Cartons leaving a spiral conveyor must be gathered from the curve and led straight off, and this is the guide on the column's side. Take x from the belt's centreline toward the column, y along the travel from the end of the spiral, z from the deck. The guiding face belongs at x = 235. The frame's edge is a ledge from x = 196 to 240 at z = -21.2, level from y = 320 to 737 and falling 44 mm back to y = 0, with M6 threads at x = 214, y = 59, 265, 375 and 681. A 2 mm wear strip goes on top under the same screws, and slats pass at z = -14 from y = 447 on. Before that they come up over a crest, and are at z = -17 where the ledge bends. A disc of 98 mm radius turns inside x = 230 about y = 812, z = -99.7. From y = 876, roller holders rise to z = -5. The column, 300 mm in radius, has its axis at x = 650, y = 0, and a T-slot for M10 nuts runs up it at x = 438, y = -212. A turning 60 kg carton pushes with 180 N. 400 a year.

This is one sheet of S420MC, 2.66 mm thick, laser-cut, bent and rolled at one end, with a flat bar welded to its back, and powder-coated. Its feet fold inward on to the ledge, separately for the slope and the level, and are clamped under the wear strips by four M6 screws. On the level, foot and strip together stay 2.5 mm below the slats. Where the ledge bends, the slats are still coming over the crest, and the strips' ends, bevelled by 1.2 mm, clear them by only 0.8 mm.

The face stands 96 mm above the level deck and follows the ramp down. With 180 N spread over a 600 mm carton, at about 117 mm above the feet, the sheet bends at 30 N/mm² there.

Upstream it curls toward the column on a 250 mm radius through 55°. That opens the mouth by about 108 mm and still clears the column by more than 100. Past the feet a narrow tongue runs on beside the disc. The tip swings out 20 mm and back in, its lower edge raised above the deck to clear the roller holders.

Left to themselves in mild steel, which yields at 235 N/mm², both free ends would be too weak. The feet begin at y = 7, and 180 N square to the curl's end has a lever of 250 mm about that point: the sheet, 112 mm high there, would bend at 340 N/mm², and the end would give by nearly 40 mm. So a stay of 30 x 5 mm flat bar is welded to the curl's back, 8 mm from its end, and bolted to the column's T-slot 112 mm away. Between stay and feet, 180 N then bends the sheet at 115 N/mm² at most.

The stay's foot has an 11 x 20 mm slot for an M10 x 25 flange screw, to take up a few millimetres between frame and column. The column's designer is asked for one more M10 nut in that T-slot, for a screw at z = -45, put in before the column is closed. When the guide is lowered on to the ledge, it is held 10 mm off the column until the foot is past the bolt at the slot's top.

The tip ends 8 mm inside the face's line, so cartons do press on it; 180 N across its end, 169 mm beyond the slit over the tongue, bends the 90 mm of sheet there at 290 N/mm². That is why the sheet is S420MC, which yields at 420 N/mm².

The model, in FreeCAD:

```python
"""Head inner skirt. A side guide with a kicked tip; its upstream end curls toward the column to gather the cartons."""

import FreeCAD as App
import Part
from FreeCAD import Vector
from math import acos, hypot, pi, sin, tan

GA12 = 2.66  # S420MC
PLATE = 4.76
CLEAR = {6: 6.6, 8: 9, 10: 11, 12: 13.5, 14: 14.5, 16: 18}
BELT_R = 650
SKIRT_X = 235
FLANGE_X = 196
HEAD_Y = 812
NOSE_L = 148
KINK_Y = 320
HEAD_FALL = -44
STRIP_Z = -16.5
STRIP_T = 2
STRIP_SCREW_X = 214
STRIP_SHORT = 75
RAMP_STRIP_L, LEVEL_STRIP_L, STRIP_SCREW_END = 312, 410, 52
EDGE_Z = STRIP_Z - STRIP_T - GA12
SKIRT_Z = 96
SKIRT_TIP_Z = 26
SKIRT_FLARE = ((0, -40), (20, 52), (-8, 126))
CURL_Y, CURL_R, CURL_ANGLE = -70, 250, 55
LAND_R = 299.6  # the column's flats beside its T-slots
STAY_T, STAY_W, STAY_Z, STAY_L = 5, 30, -60, 113.5  # flat bar; in the model its end lies within the curl's thickness
STAY_FOOT, STAY_SLOT_L = (-18, 30), 20  # the foot's ends, from the middle of the T-slot
SHELF_Y = 64
X, Y, Z = Vector(1, 0, 0), Vector(0, 1, 0), Vector(0, 0, 1)
SIDES = (-1, 1)


def outline(points):
    """A face through corners (u, v) or rounded corners (u, v, radius)."""
    corners, runs = [Vector(p[0], p[1], 0) for p in points], []
    for k, p in enumerate(points):
        here = corners[k]
        if len(p) == 2:
            runs.append([here])
            continue
        back = (corners[k - 1] - here).normalize()
        on = (corners[(k + 1) % len(points)] - here).normalize()
        half = acos(back.dot(on)) / 2
        middle = (back + on).normalize()
        runs.append([here + back * (p[2] / tan(half)), here + middle * (p[2] / sin(half) - p[2]), here + on * (p[2] / tan(half))])
    edges = []
    for run, following in zip(runs, runs[1:] + runs[:1]):
        if len(run) == 3:
            edges.append(Part.Arc(*run).toShape())
        if (run[-1] - following[0]).Length > 1e-6:
            edges.append(Part.LineSegment(run[-1], following[0]).toShape())
    return Part.Face(Part.Wire(edges))


def bent(points, t):
    """Corners of a sheet's section along its middle line; the inside radius of a bend is the sheet's thickness."""
    ways = [(b - a).normalize() for a, b in zip(points, points[1:])]
    faces = {1: [], -1: []}
    for point, before, after in zip(points, ways[:1] + ways, ways + ways[-1:]):
        across = Z.cross(before + after) * (1 / (1 + before.dot(after)))
        turn = before.cross(after).z
        for side, face in faces.items():
            corner = point + across * (side * t / 2)
            radius = t + t * (turn * side < 0)
            face.append((corner.x, corner.y, radius) if abs(turn) > 1e-6 else (corner.x, corner.y))
    return faces[1] + faces[-1][::-1]


def prism(points, origin, u, v, way):
    """Extrudes an outline by the vector way; its axes lie along u and v from the origin."""
    face = outline(points)
    face.Placement = App.Placement(origin, App.Rotation(u, v, u.cross(v)))
    return face.extrude(way)


def flange(start, end, out, turn, t, reach):
    """A flange bent square to a sheet. start to end is the outside corner line, out the way the sheet was heading,
    turn the way the flange goes, reach its outside length. The flat ends t and the bend's radius short of the line."""
    section = bent([Vector(-2 * t, t / 2, 0), Vector(-t / 2, t / 2, 0), Vector(-t / 2, reach, 0)], t)
    return prism(section, start, out, turn, end - start)


def rolled_band(r, t, bottom, top, angle, pitch):
    """A strip rolled to radius r that falls by the pitch in a turn."""
    fall, past = pitch / 360, 9
    base = Vector(0, 0, bottom - angle * fall - 10)
    height = top + 10 - base.z
    band = Part.makeCylinder(r + t, height, base, Z, angle).cut(Part.makeCylinder(r, height, base, Z))
    section = Part.makePolygon([Vector(u, 0, v) for u, v in (
        (r - 5, bottom), (r + t + 5, bottom), (r + t + 5, top), (r - 5, top), (r - 5, bottom))])
    path = Part.makeHelix(pitch, (angle + 2 * past) * fall, r, 0, True)
    coil = Part.Wire(path).makePipeShell([section], True, True)
    coil.Placement = App.Placement(Vector(0, 0, -(angle + past) * fall), App.Rotation(Z, angle + past))
    return band.common(coil)


# The sloping and the level line on which the skirt's feet meet the frame's ledge: start, end, and the way up.
slope = Vector(0, KINK_Y, -HEAD_FALL).normalize()
kink = Vector(0, KINK_Y, EDGE_Z)
edge_lines = [
    (kink - slope * (RAMP_STRIP_L + 4), kink - slope * 3, X.cross(slope)),
    (kink + Y * 3, Vector(0, HEAD_Y - STRIP_SHORT, EDGE_Z), Z),
]
edge_corners = []
for first, last, up in edge_lines:
    for point in (first, last):
        corner = point + up * (2 * GA12)
        edge_corners.append((corner.y, corner.z))

x, start, heel = SKIRT_X + GA12 / 2, CURL_Y, SKIRT_TIP_Z - 20
low = EDGE_Z + HEAD_FALL * (1 - start / KINK_Y) + 2 * GA12 * hypot(1, HEAD_FALL / KINK_Y)
high = SKIRT_Z + HEAD_FALL * (1 - start / KINK_Y)
line = [Vector(x, start, 0)] + [Vector(x + out, HEAD_Y + y, 0) for out, y in SKIRT_FLARE]
beyond, relief, slit = line[-1].y + 5, HEAD_Y - STRIP_SHORT, line[1].y - 3

skirt = prism(bent(line, GA12), Z * (-2 * SKIRT_Z), X, Y, Z * (4 * SKIRT_Z))
skirt = skirt.common(prism(
    edge_corners + [(slit, heel), (beyond, heel), (beyond, SKIRT_Z), (KINK_Y, SKIRT_Z), (start, high), (start, low)],
    Vector(0, 0, 0), Y, Z, X * BELT_R))

flare = (line[2] - line[1]).normalize()
across = flare.cross(Z)
skirt = skirt.cut(prism(
    [(3 - (line[2] - line[1]).Length, heel), (-3, SKIRT_TIP_Z), (NOSE_L, SKIRT_TIP_Z), (NOSE_L, heel)],
    line[2] - across * 60, flare, Z, across * 120))

kick = (line[3] - line[2]).normalize()
across = kick.cross(Z)
skirt = skirt.cut(prism(
    [(-11, SKIRT_Z + 1), (1, SKIRT_Z - 11), (1, SKIRT_Z + 1)],
    line[3] - across * GA12, kick, Z, across * (2 * GA12)))

# The tongue that runs on beside the disc.
root, tongue_end = relief + 3, HEAD_Y + SHELF_Y - PLATE
tongue = prism(
    [(relief, EDGE_Z + 2 * GA12), (root, EDGE_Z + 2 * GA12), (root, EDGE_Z + 0.5), (tongue_end, EDGE_Z + 0.5),
     (tongue_end, heel - 3, 4), (slit, heel - 3), (slit, heel), (relief, heel)],
    X * SKIRT_X, Y, Z, X * GA12)

rolled = rolled_band(CURL_R, GA12, low, high, CURL_ANGLE, -2 * pi * (CURL_R + GA12 / 2) * HEAD_FALL / KINK_Y)
rolled.Placement = App.Placement(Vector(SKIRT_X + GA12 + CURL_R, CURL_Y, 0), App.Rotation(Z, 180))

# The stay, welded to the curl's back; its foot lies on the column, with a slot for an M10 screw.
outward, aside = Vector(-1, -1, 0).normalize(), Vector(-1, 1, 0).normalize()
seat = X * BELT_R + outward * LAND_R + Z * STAY_Z
stay = prism(
    bent([Vector(STAY_FOOT[0], STAY_T / 2, 0), Vector(STAY_FOOT[1], STAY_T / 2, 0), Vector(STAY_FOOT[1], STAY_L, 0)], STAY_T),
    seat, aside, outward, Z * STAY_W)
long, wide = STAY_SLOT_L / 2, CLEAR[10] / 2
stay = stay.cut(prism(
    [(u * long, v * wide, wide) for u, v in ((-1, -1), (1, -1), (1, 1), (-1, 1))],
    seat + outward * (STAY_T + 1) + Z * (STAY_W / 2), aside, Z, outward * (-STAY_T - 2)))

# The feet, which lie between the frame's ledge and the wear strips.
out = X * (SKIRT_X + GA12)
feet = [flange(first + out, last + out, -up, -X, GA12, SKIRT_X + GA12 - FLANGE_X) for first, last, up in edge_lines]

# Holes for the screws of the sloping and the level wear strip.
holes = []
for way, up, middle, length in (
    (slope, X.cross(slope), -3 - RAMP_STRIP_L / 2, RAMP_STRIP_L),
    (Y, Z, 3 + LEVEL_STRIP_L / 2, LEVEL_STRIP_L),
):
    for s in SIDES:
        at = kink + X * STRIP_SCREW_X + way * (middle + s * (length / 2 - STRIP_SCREW_END))
        holes.append(Part.makeCylinder(CLEAR[6] / 2, GA12 + 2, at - up, up))

result = skirt.multiFuse([tongue, rolled, stay] + feet).cut(holes).removeSplitter()
Part.show(result)
```
